A resolver at the tail of a motor needs a closed housing that can be turned to set its zero. Heights run rearward from the floor of the recess it stands in.

- Recess: 43 H7, 3.2 deep, sealed by an O-ring 41 x 1
- Three cleats, 2 mm thick, hold the housing down from outside; they reach in to 20.5 mm radius, and their screw heads to 23.35
- Resolver stator: steel case, 36.83 mm across, bonded in, from -2.8 to 13.2; its seat concentric within 0.02 with the pilot that fits the recess
- Turning parts, 14 mm across, reach to 16.4
- Six 0.8 mm cores leave sideways in a 4.5 mm sleeve, 108° round from the zero mark, sealed with resin
- About 120 °C in service; IP54
- 3,000 a year

Heat decides the material. An aluminium housing would grow about 0.02 mm a side away from the resolver's steel case, as much as the bond is thick. Steel grows with it. The shape is round and the steel free-cutting, so it is turned from bar, with pilot and resolver seat cut in one chucking to keep them concentric. Bare, this steel would rust on the outside of a motor, so the housing is nickel-plated.

The foot is 3.35 mm thick, 0.15 more than its recess, so the cleats bear on it and clamp. Above it a 40.5 mm neck, 2.5 wide, lets their noses in. The outside is 46 mm, which clears the screw heads by 0.35 mm.

The bore steps down to 35.6 mm at height 13.2, which stops the resolver. The closed end is 1.5 mm thick and clears the turning parts by 2.3 mm. A 6.2 mm pocket, 4 deep with a keying groove, holds the lead's resin. A fine line along the outside marks zero.

The model, in CadQuery:

```python
"""Feedback housing."""

from math import cos, radians, sin
import cadquery as cq

FRONT_L, TUBE_L, REAR_L = 40.5, 126, 22
TUBE_AT = FRONT_L
REAR_AT = TUBE_AT + TUBE_L
BACK_AT = REAR_AT + REAR_L
REGISTER_PLAY = 0.03
LEAD_IN = 0.5
GLUE_GAP = 0.04
RESOLVER_D = 36.83
RESOLVER_L = 16
RESOLVER_AT = BACK_AT - 6
RESOLVER_END_AT = RESOLVER_AT + RESOLVER_L
HOUSING_D, HOUSING_OUT, HOUSING_END_T, HOUSING_EDGE = 46, 17, 1.5, 0.8
FOOT_D, FOOT_T, NECK_D, NECK_W = 43, 3.2, 40.5, 2.5
FOOT_GROOVE_D = 41.5
FOOT_GROOVE_W = 1.3
FOOT_GROOVE_Z = 0.9
HOUSING_AT = BACK_AT - FOOT_T
HOUSING_L = FOOT_T + HOUSING_OUT
HOUSING_SEAT_L = RESOLVER_END_AT - HOUSING_AT
HOUSING_ROOM_D = 35.6
INDEX_ANGLE, INDEX_DEPTH = 167, 0.25
SIGNAL_SEAT, SIGNAL_WAY_D, SIGNAL_ANGLE, SIGNAL_AT = (6.2, 4, 1.4), 4.6, 275, 201  # the resolver's leads leave through the housing's wall
CLEAT_BITE = 0.15  # the foot stands proud, so that each cleat rocks on its heel and clamps it; 0.3 N m on the screw
KEYING, KEYING_W = 0.4, 0.8  # groove in the lead's pocket that locks the resin in


def polar(r, angle, z=0):
    return cq.Vector(r * cos(radians(angle)), r * sin(radians(angle)), z)


def radial(r, angle, z):
    """A plane that looks away from the axis, with its x toward the front."""
    return cq.Plane(origin=polar(r, angle, z), xDir=(0, 0, -1), normal=polar(1, angle))


def lead_pocket(plane, seat, way_d, way_l):
    """A lead's pocket, its keying groove and the way below it, sunk from the plane."""
    mouth = cq.Workplane(plane)
    way = mouth.circle(way_d / 2).extrude(-way_l)
    groove = mouth.workplane(offset=-seat[2]).circle(seat[0] / 2 + KEYING).extrude(-KEYING_W)
    return mouth.circle(seat[0] / 2).extrude(-seat[1]).union(groove).union(way)


r, foot_r, seat_r = HOUSING_D / 2, (FOOT_D - REGISTER_PLAY) / 2, (RESOLVER_D + GLUE_GAP) / 2
foot, room = FOOT_T + CLEAT_BITE, HOUSING_L - HOUSING_END_T
housing = (
    cq.Workplane("XZ")
    .polyline([
        (seat_r + LEAD_IN, 0), (foot_r - 0.3, 0), (foot_r, 0.3), (foot_r, FOOT_GROOVE_Z), (FOOT_GROOVE_D / 2, FOOT_GROOVE_Z),
        (FOOT_GROOVE_D / 2, FOOT_GROOVE_Z + FOOT_GROOVE_W), (foot_r, FOOT_GROOVE_Z + FOOT_GROOVE_W), (foot_r, foot), (NECK_D / 2, foot), (NECK_D / 2, foot + NECK_W), (r, foot + NECK_W),
        (r, HOUSING_L - HOUSING_EDGE), (r - HOUSING_EDGE, HOUSING_L), (0, HOUSING_L), (0, room), (HOUSING_ROOM_D / 2, room), (HOUSING_ROOM_D / 2, HOUSING_SEAT_L),
        (seat_r, HOUSING_SEAT_L), (seat_r, LEAD_IN)])
    .close()
    .revolve(360, (0, 0, 0), (0, 1, 0))
)
# index line of the resolver's zero
index_line = (
    cq.Workplane("XY")
    .polyline([(r - INDEX_DEPTH, 0), (r + INDEX_DEPTH, -2 * INDEX_DEPTH), (r + INDEX_DEPTH, 2 * INDEX_DEPTH)])
    .close()
    .extrude(HOUSING_L)
)
pocket = lead_pocket(radial(r, SIGNAL_ANGLE - INDEX_ANGLE, SIGNAL_AT - HOUSING_AT), SIGNAL_SEAT, SIGNAL_WAY_D, r / 2)

result = housing.cut(index_line).cut(pocket)
```
